Two of these shafts in every robot wrist, 2,000 a year, each carry drive between a bevel gear and a spur gear, one shaft each way, at up to 3,660 rpm and 10 N m, reversing, in grease. Along the axis from the bevel gears' crossing point, the bevel gear has a 10 mm bore and ends at 27 mm with 3 mm of shims behind it, its toe allows a circlip at 14 to 15 mm, ball bearings of 12 mm bore lie at 30 to 38 and 60 to 68 mm, and the spur gear, 12 mm in the bore, at 68 to 79 mm. The bevel teeth push sideways with 600 N at about 17 mm, the gears take keys of 3 × 3 × 10 and 4 × 4 × 10, and a lid closes the room at 82 mm.

Everything on this shaft goes on from one end or the other, so it steps up to a 16 mm collar between the bearings and down again on both sides. The collar sets the bearings' inner rings at 38 and 60 mm.

The thin end decides the steel. The 600 N act 13 mm ahead of the step at 30 mm, so the 10 mm seat sees 7.8 N m, or about 80 MPa, turning with every revolution. I choose 42CrMo4, turned and keyseated, with the seats ground.

The bevel gear is pressed and keyed on, backed by its shims, and a groove of 9.6 mm diameter takes the circlip before its toe. The bearing and spur gear seats are ground to 12.01 mm, a light press for the rings. The spur gear is pressed over its key against the outer bearing.

The shaft runs from 12 to 80 mm, so it ends 1 mm past the spur gear and 2 mm short of the lid.

The part in build123d (millimetres):

```python
"""Cross shaft."""

import math
from typing import NamedTuple
from build123d import *

class Holes(NamedTuple):
    """Equal holes that open toward side in the face at level. thread: tapped so deep. sink: a counterbore's diameter and depth. countersink: its diameter."""
    side: str
    level: float
    at: list
    d: float
    depth: float
    thread: float = 0
    sink: tuple = ()
    reamed: bool = False
    countersink: float = 0


class Seat(NamedTuple):
    """A machined bore or round face, from level down to depth. cored: what is open already. lead: its lead-in chamfer."""
    side: str
    level: float
    at: tuple
    d: float
    depth: float
    cored: float = 0
    lead: float = 0


class Ramp(NamedTuple):
    """The 30 degree lead-in over which an O-ring enters a bore of diameter d."""
    side: str
    level: float
    at: tuple
    d: float
    length: float = 2


class Flat(NamedTuple):
    """A machined face at level. rim: only so wide a border of its outline is metal."""
    side: str
    level: float
    corners: list
    rim: float = 0


class Groove(NamedTuple):
    """An O-ring's groove in the face at level: round, of mean diameter d about at, or along the outline at."""
    side: str
    level: float
    at: tuple
    d: float = 0


class Gear(NamedTuple):
    module: float
    teeth: int

    @property
    def tip(self):
        return self.module * (self.teeth + 2)


class Turned(NamedTuple):
    """Half section along Z: (diameter, z) outside and inside. grooves: (diameter, from, to). edge: the chamfer at its ends. collar: the diameter that isn't ground."""
    outside: list
    inside: list = []
    grooves: list = []
    edge: float = 0.5
    collar: float = 0


class Key(NamedTuple):
    """A parallel key, how deep it sits in its shaft, and that shaft's diameter."""
    width: float
    height: float
    length: float
    sunk: float
    shaft: float


class Reducer(NamedTuple):
    """A cycloidal reducer: output face on z = 0, input toward +Z. flange: diameter, from, to. tail: behind its second main bearing."""
    carrier: float
    length: float
    case: float
    case_from: float
    flange: tuple
    bore: float
    race: float
    case_holes: Holes
    carrier_holes: list
    nose: tuple = ()
    tail: float = 12


def polar(r, angle, centre=(0, 0)):
    return centre[0] + r * math.cos(math.radians(angle)), centre[1] + r * math.sin(math.radians(angle))


def ring(d, count, start=0, centre=(0, 0)):
    return [polar(d / 2, start + 360 * k / count, centre) for k in range(count)]


def rectangle(u0, u1, v0, v1, r=0):
    return [(u0, v0, r), (u1, v0, r), (u1, v1, r), (u0, v1, r)]


def square(side, r, centre=(0, 0), turn=0):
    return [(*p, r) for p in ring(side * math.sqrt(2), 4, 45 + turn, centre)]


FLANGE_REACH = 175
CENTRE = (0, 0)
STOCK = 3  # left on castings for machining
PRESS, SEATED = 0.02, 0.01  # interference: of a key (P9), a diamond pin (p6) or a needle cup (N6), and of a ball bearing's ring
GROOVE_WIDE = 3
GROOVE_DEEP = 1.6
RAMP_SLOPE = math.tan(math.radians(30))
G18, G14 = 9.73, 13.16  # ISO 228 pipe threads
PITCH = {3: 0.5, 4: 0.7, 5: 0.8, 6: 1, 8: 1.25, 10: 1.5, 12: 1.75, 16: 2, 20: 2.5, G18: 0.907, G14: 1.337}
CLEAR = {3: 3.4, 4: 4.5, 5: 5.5, 6: 6.6, 8: 9, 10: 11, 12: 13.5, 16: 17.5, 20: 22}


def tapped(side, level, at, size, thread):
    return Holes(side, level, at, size, thread + math.ceil(3 * PITCH[size]), thread)


def clear(side, level, at, size, depth, sink=()):
    return Holes(side, level, at, CLEAR[size], depth, sink=sink)


ZERO_HOLE = Holes("+Z", 0, [CENTRE], 6, 7, reamed=True)  # one on each side of every joint; a two-pin gauge enters both at the joint's zero
CHEEK_GEAR, IDLER_GEAR = Gear(2, 22), Gear(2, 21)
J6_MITRE_BACK = 27
MITRE_SHIM = (10, 16, 3)  # DIN 988; the pack behind a J6 mitre gear sets its mesh
J6_SHOULDER = J6_MITRE_BACK + MITRE_SHIM[2]
BACKLASH = 0.04  # of the module, off each tooth. The spur gears' flanks are ground after hardening


def centres(a, b):
    return a.module * (a.teeth + b.teeth) / 2


J4_CARRIER_BOLTS = ring(72, 12, 15)
J4_REDUCER = Reducer(100, 84, 132, 5, (160, 6, 43), 40, 12, clear("-Z", 6, ring(146, 12), 6, 37, (11, 21)), [tapped("-Z", 0, J4_CARRIER_BOLTS, 8, 16)])
J4_SEAT = 245
J4_FACE = J4_SEAT + J4_REDUCER.flange[2]
GEAR_WIDTH = 12
GEAR_LEVEL = {"J6": 125, "J5": 140, "J4": 156}  # each wheel's rear face
HEAD_LEFT = 45
HEAD_RIGHT = -52
J6_FACE = FLANGE_REACH - 12
IDLER_X = centres(CHEEK_GEAR, IDLER_GEAR)
LOWER_APEX = 2 * IDLER_X
CHEEK_FLOOR = HEAD_RIGHT - 12
CARTRIDGE_END = 4 - CHEEK_FLOOR
GEAR_KEY, SHORT_KEY = Key(5, 5, 10, 3, 25), Key(5, 5, 8, 3, 25)
SMALL_GEAR_KEY, MITRE_KEY = Key(4, 4, 10, 2.5, 12), Key(3, 3, 10, 1.8, 10)
SLEEVE_KEY = GEAR_KEY._replace(shaft=J4_REDUCER.bore)
CLIP_GROOVE = 1.3  # DIN 471 has 1.1 on the thin shafts
CHEEK_TEETH = (CARTRIDGE_END + 1, CARTRIDGE_END + 11)
MITRE_TIP, MITRE_GROOVE = 12, (9.6, 15.1 - CLIP_GROOVE, 15.1)
J6_APEX = J6_FACE - LOWER_APEX  # from the reducer's output face
J5_MITRE_KEY, J6_MITRE_KEY = 36, 21.5  # from the apex
CROSS_SHAFT = Turned([(MITRE_KEY.shaft, MITRE_TIP), (MITRE_KEY.shaft, J6_SHOULDER), (12 + SEATED, J6_SHOULDER), (12 + SEATED, 38), (16, 38), (16, CARTRIDGE_END - 8),
                      (12 + SEATED, CARTRIDGE_END - 8), (12 + SEATED, CHEEK_TEETH[1] + 1)], [], [MITRE_GROOVE], collar=16)
KEYSEATS = {  # key, and the middle of its seat
    "J4 sleeve": [(SLEEVE_KEY, J4_FACE - GEAR_LEVEL["J4"] - GEAR_WIDTH / 2)],
    "J5 input": [(GEAR_KEY, J5_MITRE_KEY - HEAD_LEFT - 1)],
    "J6 input": [(MITRE_KEY, J6_APEX - J6_MITRE_KEY)],
    "J5 stub": [(GEAR_KEY, GEAR_LEVEL["J5"] + GEAR_WIDTH / 2)],
    "J6 stub": [(SMALL_GEAR_KEY, GEAR_LEVEL["J6"] + GEAR_WIDTH / 2)],
    "J5 spindle": [(SHORT_KEY, -J5_MITRE_KEY - 0.5)],
    "J6 spindle": [(MITRE_KEY, -J6_MITRE_KEY)],
    "cross shaft": [(MITRE_KEY, J6_MITRE_KEY), (SMALL_GEAR_KEY, CARTRIDGE_END + 5.5)],
}


def spot(axis, level, u, v):
    return Vector({"X": (level, u, v), "Y": (u, level, v), "Z": (u, v, level)}[axis[-1]])


def sense(side):
    return -1 if side[0] == "-" else 1


def way(side):
    return spot(side, sense(side), 0, 0)


def on(side, level, at=CENTRE, turn=0):
    """The place in the face at level whose Z looks toward side, and whose X is turned from u toward v."""
    return Plane(spot(side, level, *at), x_dir=spot(side, 0, *polar(1, turn)), z_dir=way(side)).location


def around(corners):
    """Each corner with its radius, and the ways to its two neighbours."""
    points = [Vector(*c[:2]) for c in corners]
    for k, (c, p) in enumerate(zip(corners, points)):
        yield p, c[2] if len(c) > 2 else 0, (points[k - 1] - p).normalized(), (points[(k + 1) % len(points)] - p).normalized()


def grown(corners, by, least=2):
    """The outline moved outward; its corners stay concentric."""
    turn = math.copysign(1, sum(a[0] * b[1] - a[1] * b[0] for a, b in zip(corners, [*corners[1:], corners[0]])))
    result = []
    for p, r, back, ahead in around(corners):
        bend = ahead.cross(back).Z * turn
        q = p - (back + ahead) * (by / bend)
        result.append((q.X, q.Y, r and max(r + by * math.copysign(1, bend), least)))
    return result


def rounded(corners):
    """Each corner as one point, or as the start, middle and end of its arc."""
    for p, r, back, ahead in around(corners):
        half = math.radians(back.get_angle(ahead)) / 2
        yield [p + back * (r / math.tan(half)), p + (back + ahead).normalized() * (r / math.sin(half) - r), p + ahead * (r / math.tan(half))] if r else [p]


def figure(corners, place):
    arcs = [[place(p.X, p.Y) for p in arc] for arc in rounded(corners)]
    edges = []
    for arc, following in zip(arcs, arcs[1:] + arcs[:1]):
        if len(arc) == 3:
            edges.append(Edge.make_three_point_arc(*arc))
        edges.append(Edge.make_line(arc[-1], following[0]))
    return Face(Wire(edges))


def sketch(axis, level, corners):
    return figure(corners, lambda u, v: spot(axis, level, u, v))


def pad(axis, corners, start, end, draft=0, mode=Mode.ADD):
    """Extrudes an outline from start to end; with draft it narrows toward the end."""
    if draft:
        far = grown(corners, -abs(end - start) * math.tan(math.radians(draft)))
        loft([sketch(axis, start, corners), sketch(axis, end, far)], ruled=True, mode=mode)
    else:
        extrude(sketch(axis, start, corners), abs(end - start), dir=spot(axis, end - start, 0, 0).normalized(), mode=mode)


def spin(axis, at, profile, mode=Mode.ADD):
    """Revolves a profile of (radius, level) about the axis through at."""
    revolve(figure(profile, lambda r, level: spot(axis, level, at[0] + r, at[1])), Axis(spot(axis, 0, *at), spot(axis, 1, 0, 0)), mode=mode)


def bush(bore, d, start, end, mode=Mode.ADD):
    spin("Z", CENTRE, rectangle(bore / 2, d / 2, start, end), mode)


def tap_drill(size):
    core = size - PITCH[size]
    return round(core + 0.001, 1) if core < 13 else round(2 * core) / 2


def revolved(profile):
    with BuildPart() as tool:
        spin("Z", CENTRE, profile)
    return tool.part


def machine(*cuts, frames=(Location(),)):
    """Takes holes, seats, flats and grooves out of the piece that is being built; frames: the places of holes in slanted walls."""
    for cut in cuts:
        if isinstance(cut, Flat):
            pad(cut.side, cut.corners, cut.level, cut.level + sense(cut.side) * (STOCK + 1), mode=Mode.SUBTRACT)
            continue
        r = cut.d / 2
        if isinstance(cut, Groove):
            floor, half = cut.level - sense(cut.side) * GROOVE_DEEP, GROOVE_WIDE / 2
            if r:
                spin(cut.side, cut.at, rectangle(r - half, r + half, floor, cut.level), Mode.SUBTRACT)
            else:
                extrude(sketch(cut.side, floor, grown(cut.at, half)) - sketch(cut.side, floor, grown(cut.at, -half)), GROOVE_DEEP, dir=way(cut.side), mode=Mode.SUBTRACT)
            continue
        if isinstance(cut, Ramp):
            profile = [(0, -cut.length - 1), (r - RAMP_SLOPE, -cut.length - 1), (r + (cut.length + 1) * RAMP_SLOPE, 1), (0, 1)]
        elif isinstance(cut, Seat):
            mouth = [(r, -cut.lead), (r + cut.lead, 0)] if cut.lead else []
            profile = [(0, -cut.depth), (r, -cut.depth), *mouth, (r + cut.lead, STOCK + 1), (0, STOCK + 1)]
        else:
            core = tap_drill(cut.d) / 2 if 0 < cut.thread < cut.depth else r
            thread = [(core, -cut.thread), (r, -cut.thread)] if core < r else []
            mouth = [(r, -cut.sink[1]), (cut.sink[0] / 2, -cut.sink[1]), (cut.sink[0] / 2, 0.5)] if cut.sink else [(r, 0.5)]
            if cut.countersink:
                mouth = [(r, r - cut.countersink / 2), (cut.countersink / 2, 0), (cut.countersink / 2, 0.5)]
            profile = [(0, -cut.depth), (core, -cut.depth), *thread, *mouth, (0, 0.5)]
        tool = revolved(profile)
        with Locations(*[frame * on(cut.side, cut.level, at) for frame in frames for at in (cut.at if isinstance(cut, Holes) else [cut.at])]):
            add(tool, mode=Mode.SUBTRACT)


def half_section(shape):
    """The outside and the inside of a turned shape as (radius, z), with their ends chamfered."""
    def chamfered(points, inward):
        (d0, z0), (d1, z1), c = points[0], points[-1], shape.edge
        return [(d0 / 2 - inward * c, z0), (d0 / 2, z0 + c), *[(d / 2, z) for d, z in points[1:-1]], (d1 / 2, z1 - c), (d1 / 2 - inward * c, z1)]
    return chamfered(shape.outside, 1), chamfered(shape.inside, -1) if shape.inside else [(0, shape.outside[0][1]), (0, shape.outside[-1][1])]


def turn(shape):
    outside, inside = half_section(shape)
    spin("Z", CENTRE, outside + inside[::-1])
    for d, start, end in shape.grooves:
        bush(d, 2 * d, start, end, Mode.SUBTRACT)


def key_place(key, z):
    return on("+X", key.shaft / 2 - key.sunk, (0, z), 90)


def keyseats(seats, tight=PRESS):
    """DIN 6885, width P9."""
    for key, z in seats:
        extrude(key_place(key, z) * slot(key.length, key.width - tight), key.height, mode=Mode.SUBTRACT)


def slot(length, width):
    with BuildSketch() as outline:
        SlotOverall(length, width)
    return outline.sketch


def flank(module, teeth, steps=4, over=0):
    """An involute flank from root to tip, or so far over it: radius, and degrees from the tooth's middle."""
    pitch = module * teeth / 2
    base, root, tip = pitch * math.cos(math.radians(20)), pitch - 1.25 * module, pitch + module + over

    def involute(r):
        return math.sqrt((r / base) ** 2 - 1) - math.acos(base / r)
    start = max(base, root)
    radii = [start + (tip - start) * (k / steps) ** 1.5 for k in range(steps + 1)]
    points = [(r, math.degrees((math.pi / 2 - BACKLASH) / teeth + involute(pitch) - involute(r))) for r in radii]
    return [(root, points[0][1])] * (root < base) + points


def teeth(gear, z, over=0):
    side, edges, step = flank(*gear, over=over), [], 360 / gear.teeth
    for k in range(gear.teeth):
        up, down = ([(*polar(r, k * step + hand * a), z) for r, a in side] for hand in (-1, 1))
        for points in (up, down):
            edges += [Edge.make_line(*points[:2])] * (len(points) > 5) + [Edge.make_three_point_arc(*points[-5:-2]), Edge.make_three_point_arc(*points[-3:])]
        edges += [Edge.make_line(up[-1], down[-1]), Edge.make_line(down[0], (*polar(side[0][0], (k + 1) * step - side[0][1]), z))]
    return Face(Wire(edges))


shape = CROSS_SHAFT
cuts = ()
seats = KEYSEATS["cross shaft"]
spline = None
zero_holes = ()

with BuildPart() as piece:
    turn(shape)
    machine(*cuts)
    keyseats(seats)
    if spline:
        gear, start, end = spline
        gaps = sketch("Z", start, square(2 * gear.tip, 0)) - teeth(gear, start, over=0.1)
        extrude(gaps, end - start, dir=(0, 0, 1), mode=Mode.SUBTRACT)
    if zero_holes:
        machine(ZERO_HOLE, frames=zero_holes)

result = piece.part
```
